Each end of a small robot chassis has a cross beam that carries two steered wheels. We need 300 a year, for dry rooms.

Datum: middle of the underside, which lies on a flat plate 108 mm wide.

- Steering axes at x = ±89. Each has a 5 × 13 × 4 mm ball bearing with its top 5 mm above the datum. It pushes up with 300 N and sideways with 460 N at worst. A 7.5 mm bush rises from its inner ring.
- Posts, 8 mm in diameter, at x = ±47.5, with their feet 5.5 mm above the datum.
- Two 6 mm thick risers at x = ±18, standing 7 mm above the datum and 28 mm long across the beam. On the side away from the robot's middle they run on past the beam and step down to the plate, 14.1 mm from the beam's middle line.
- M3 screws come up through the plate into posts and risers.

Beside each axis, two lugs of the steered corner lie at the beam's level, 12.5 to 19.5 mm fore and aft and 1 to 7 mm outboard. They turn with it, 58° one way and 30° the other. Its foot sweeps 7.5 mm above the datum. Also at the beam's level, its motor stands 10 mm outboard of the axis, and on the side towards the robot's middle the steering rods come within 15.3 mm of the beam's middle line.

The bearing pushes upwards, so its seat needs a shoulder above it. I bore the seat 5 mm deep from below into a 7 mm beam, which leaves a 2 mm shoulder with an 11 mm hole for the bush. Both seats are bored in one set-up, so the axes stay parallel. That makes it a milled part, in 6061-T6.

The middle is 28 mm wide, which seats the risers up to their steps, and clears the steps by 0.1 mm and the steering rods by 1.3 mm. Near the ends it narrows to 13 mm, because the lugs swing into that space, and it finishes in a round of 8.5 mm radius with 2 mm of wall round the bearing.

Pockets 8.2 mm wide and 1.5 mm deep locate the posts. Three windows save mass and leave 5 mm rails. The upward load makes 300 × 41.5 = 12,450 N mm at the post. In the two rails that is at most 12,450/(10 × 7²/6) = 152 MPa, against a yield of about 276.

The sideways load is worst fore and aft. If only the nearest post and riser hold it, 29.5 mm apart, the riser takes 460 × 41.5/29.5 = 647 N, which crosses the 16 mm window between them. Each rail carries half, which bends it with 324 × 8/(7 × 5²/6) = 89 MPa, and the moment at mid-window adds 647 × 14/(23 × 35) = 11 MPa along the rails. With the upward load that makes 252 MPa, still under yield.

The model, in build123d:

```python
"""Axle beam."""

import math
from typing import NamedTuple
from build123d import *

KINGPIN_X = 89
CLEAR = {2.5: 2.9, 3: 3.4}
LEAD_IN = 0.3
PRESS = 0.02
DOWN, UP = (0, 0, -1), (0, 0, 1)


class Bore(NamedTuple):
    at: tuple
    along: tuple
    d: float
    depth: float
    sink: float = 0
    tap: float = 0
    thread: float = 0
    ream: bool = False
    blind: bool = False


def four(x, y):
    return [(sx * x, sy * y) for sy in (-1, 1) for sx in (1, -1)]


def pair(x, y):
    return [(x, y), (-x, y)]


def both_sides(half):
    """An outline from its right half."""
    return half + [(-x, y) for x, y in reversed(half)]


def both_ends(quarter):
    """The right half of an outline from its upper quarter."""
    return [(x, -y) for x, y in reversed(quarter)] + quarter


KINGPIN_EYE_D = 11
POST_X, POST_D, POST_SEAT = 47.5, 8, 1.5
BEAM_T = 7
BEAM_END_R = 8.5
BEAM_HALF = 14
BEAM_WAIST = 6.5
BEAM_SHOULDER = [(78, BEAM_WAIST), (74, 9), (71, 9), (67, BEAM_HALF)]  # the steered corner's lugs swing into the waist
BEAM_WINDOW, BEAM_WINDOW_X = (16, 18), (-32, 0, 32)
PIVOT_BEARING = (5, 13, 4)
PIVOT_SEAT, PIVOT_SEAT_DEPTH, POST_POCKET = PIVOT_BEARING[1] - PRESS / 2, 5, POST_D + 0.2  # the bearing carries the steered corner, against a shoulder above it
RISER_X = 18
BEAM_BORES = [Bore((x, 0, BEAM_T), DOWN, CLEAR[3], BEAM_T) for x in (POST_X, -POST_X, RISER_X, -RISER_X)]
INSIDE_R = 2.2


def cutter(b):
    """The room that a hole takes, hanging from z = 0."""
    r, top = b.d / 2, (b.tap or b.d) / 2
    mouth = [(b.sink / 2, 0), (top, top - b.sink / 2)] if b.sink else [(top, 0)]
    thread = [(top, -b.thread)] + [(r, -b.thread)] * (b.thread < b.depth) if b.tap else []
    floor = [(r, -b.depth)] * (b.thread < b.depth) + [(0, -b.depth - b.blind * r / math.tan(math.radians(59)))]
    return Solid.revolve(Face(Wire.make_polygon([(x, 0, z) for x, z in [(0, 0), *mouth, *thread, *floor]])), 360, Axis.Z)


def drill(bores):
    """Cuts holes into the part in hand."""
    add([facing(b.at, -Vector(b.along)) * cutter(b) for b in bores], mode=Mode.SUBTRACT)


def facing(at, z_dir, x_dir=None):
    return Plane(at, x_dir=x_dir, z_dir=z_dir).location


def rod(d, low, high, mode=Mode.ADD):
    with Locations((0, 0, low)):
        Cylinder(d / 2, high - low, align=(Align.CENTER, Align.CENTER, Align.MIN), mode=mode)


def polygon(points, radius=0, plane=Plane.XY):
    """A face with straight sides; radius rounds all corners, or each its own."""
    turn = sum(a[0] * b[1] - b[0] * a[1] for a, b in zip(points, points[1:] + points[:1]))
    with BuildSketch(plane) as face:
        Polygon(*(points if turn > 0 else points[::-1]), align=None)
        for point, r in zip(points, radius if isinstance(radius, list) else [radius] * len(points)):
            if r:
                fillet(face.vertices().sort_by_distance((*point, 0))[0], r)
    return face.sketch


def beam_outline():
    with BuildSketch() as outline:
        add(polygon(both_sides(both_ends([(KINGPIN_X, BEAM_WAIST), *BEAM_SHOULDER])), [3, 3, 2, 4, 0, 0, 4, 2, 3, 3] * 2))
        with Locations(*pair(KINGPIN_X, 0)):
            Circle(BEAM_END_R)
        for at in four(KINGPIN_X - math.sqrt(BEAM_END_R ** 2 - BEAM_WAIST ** 2), BEAM_WAIST):
            fillet(outline.vertices().sort_by_distance((*at, 0))[0], INSIDE_R)
        with Locations(*[(x, 0) for x in BEAM_WINDOW_X]):
            RectangleRounded(*BEAM_WINDOW, 4, mode=Mode.SUBTRACT)
    return outline.sketch


with BuildPart() as beam:
    extrude(beam_outline(), BEAM_T)
    with Locations(*pair(KINGPIN_X, 0)):
        rod(KINGPIN_EYE_D, 0, BEAM_T, Mode.SUBTRACT)
    drill([Bore((x, 0, 0), UP, PIVOT_SEAT, PIVOT_SEAT_DEPTH, PIVOT_SEAT + 2 * LEAD_IN) for x in (KINGPIN_X, -KINGPIN_X)])
    drill([Bore((x, 0, BEAM_T), DOWN, POST_POCKET, POST_SEAT, POST_POCKET + 2 * LEAD_IN) for x in (POST_X, -POST_X)])
    drill(BEAM_BORES)

result = beam.part
```
